- Skeleton of a serving robot's head: it ties screen, rear shell, camera and a small circuit board to the neck. It slides in and out from the front.
- Datum: floor, middle of the robot; x forward.
- Neck: four posts end at z = 1106, at (-122, ±90) and (-168, ±90), with M4 screws coming up through them.
- Rear shell: seat at x = -232, M4 screws at y = ±80, z = 1160.
- Bezel: four M4 screws in a plane leaning back 23 degrees through x = -83, z = 1166; ±150 across, 42 below and 52 above that line. A box of 168 x 76 on the screen's back reaches 10 mm behind the plane.
- Camera: 34 mm long and 36 wide, stands at z = 1231, x = -157, two M3 screws at y = ±12.
- Board: M3 on 44 x 64 about (-150, 0), above the neck.
- Load: 30 N on the screen's top edge, 160 mm above the posts.
- 3,000 a year.

Neck, rear shell, screen and camera each want a face of their own, and all four follow one another round the side view. One strip with three bends joins them: 1.9 mm DC01, cut, bent and zinc-plated, with no welding.

The floor lies on the neck's posts, a short wall rises at the back, the front leans with the screen, and a shelf folds back from its top for the camera. At the posts and the back wall the body is 210 mm wide. A 30 N push at the top edge bends the floor at the front posts with 4.8 N m, about 40 MPa across their screw holes.

Wings widen the front to 320 mm, because the bezel's screws lie 300 apart. A 176 x 84 window lets the box on the screen's back through. The shelf is only 44 mm wide, just enough for the camera.

Below the wings the front needs more than the body's 210 mm. The whole push passes two necks, each between a lower corner of the window and the notch under a wing, with 4.3 N m. If the body were 210 mm wide there too, the necks would be 23 mm wide and bear about 150 MPa; DC01 is only sure to stand 140, so the frame could stay bent. The front below the wings and the floor ahead of the posts are therefore 260 mm wide, which makes the necks 45 mm wide, at about 80 MPa.

Clinch nuts take every screw that comes from outside and the board's spacers, so nobody has to hold a nut behind the sheet.

The model, in CadQuery:

```python
"""Head frame."""

import math
import cadquery as cq

SIDES = (-1, 1)  # right, left
THIN = 1.9
BEND = 2  # inside radius of the folds
CLEAR = {3: 3.4, 4: 4.5, 5: 5.5, 6: 6.6, 8: 9}
CLINCH = {3: (4.2, 6.3, 1.5, 0.9), 4: (5.4, 7.9, 2, 0.9), 8: (10.5, 12.7, 5.5, 1.4)}  # self-clinching nuts: hole, body, height, shank
SCREEN_TILT = 23
TILT = math.radians(SCREEN_TILT)
SCREEN = cq.Plane(origin=(-65, 0, 1174), xDir=(0, 1, 0), normal=(math.cos(TILT), 0, math.sin(TILT)))
SKY_SEAT_X = -157  # a window in the rear shell, over the camera
FRAME_Z, FRAME_BACK_X, FRAME_DEPTH = 1106, -232, 20  # head frame
NECK_BOSSES = [(x, s * 90) for x in (-122, -168) for s in SIDES]
HEAD_SCREWS = [(s * 80, 1160) for s in SIDES]
BEZEL_SCREWS = [(s * 150, v) for s in SIDES for v in (-42, 52)]  # under the glass
SKY_SHELF_Z, SKY_HOLE = 1231, 12
HEAD_BOARD = (56, 76, 44, 64)
HEAD_BOARD_X = -150

FRAME_FACE = cq.Plane(origin=SCREEN.toWorldCoords((0, 0, -FRAME_DEPTH)), xDir=SCREEN.xDir, normal=SCREEN.zDir)
ACROSS_FACE = cq.selectors.ParallelDirSelector(FRAME_FACE.zDir)


def frame_x(z, depth=0):
    """Where the sloping front is at height z, depth into the sheet."""
    return FRAME_FACE.origin.x - (z - FRAME_FACE.origin.z) * math.tan(TILT) - depth / math.cos(TILT)


# bent sheet
outer = [
    (FRAME_BACK_X, 1170),
    (FRAME_BACK_X, FRAME_Z),
    (frame_x(FRAME_Z), FRAME_Z),
    (frame_x(SKY_SHELF_Z), SKY_SHELF_Z),
    (-175, SKY_SHELF_Z),
]
inner = [
    (FRAME_BACK_X + THIN, 1170),
    (FRAME_BACK_X + THIN, FRAME_Z + THIN),
    (frame_x(FRAME_Z + THIN, THIN), FRAME_Z + THIN),
    (frame_x(SKY_SHELF_Z - THIN, THIN), SKY_SHELF_Z - THIN),
    (-175, SKY_SHELF_Z - THIN),
]

# this width stays below the wings, for strong necks beside the window
frame = cq.Workplane("XZ").polyline(outer + inner[::-1]).close().extrude(130, both=True)
for corners, radius in ((outer[1:-1], BEND + THIN), (inner[1:-1], BEND)):
    for x, z in corners:
        frame = frame.edges(cq.selectors.NearestToPointSelector((x, 0, z))).fillet(radius)

# narrower from the posts to the back wall
frame = frame.cut(
    cq.Workplane("XY", origin=(-176, 0, FRAME_Z - 1))
    .pushPoints([(0, s * 122.5) for s in SIDES])
    .rect(128, 35)
    .extrude(70)
    .edges("|Z")
    .fillet(5)
)

# wings for the bezel
frame = frame.union(
    cq.Workplane(FRAME_FACE).center(0, 4).rect(320, 116).extrude(-THIN).edges(ACROSS_FACE).fillet(5)
)

# leaves the camera's shelf
frame = frame.cut(
    cq.Workplane(SCREEN).pushPoints([(s * 78.5, 91) for s in SIDES]).rect(113, 58).extrude(-120)
)

frame = frame.cut(cq.Workplane(FRAME_FACE).rect(176, 84).extrude(-THIN).edges(ACROSS_FACE).fillet(6))
frame = frame.cut(cq.Workplane(FRAME_FACE).pushPoints(BEZEL_SCREWS).circle(CLINCH[4][0] / 2).extrude(-THIN))
frame = frame.cut(
    cq.Workplane("YZ", origin=(FRAME_BACK_X, 0, 0)).pushPoints(HEAD_SCREWS).circle(CLINCH[4][0] / 2).extrude(THIN)
)
frame = frame.cut(
    cq.Workplane("XY", origin=(0, 0, SKY_SHELF_Z))
    .pushPoints([(SKY_SEAT_X, s * SKY_HOLE) for s in SIDES])
    .circle(CLEAR[3] / 2)
    .extrude(-THIN)
)
frame = frame.cut(
    cq.Workplane("XY", origin=(0, 0, FRAME_Z)).pushPoints(NECK_BOSSES).circle(CLINCH[4][0] / 2).extrude(THIN)
)
frame = frame.cut(
    cq.Workplane("XY", origin=(HEAD_BOARD_X, 0, FRAME_Z))
    .rarray(*HEAD_BOARD[2:], 2, 2)
    .circle(CLINCH[3][0] / 2)
    .extrude(THIN)
)

result = frame
```
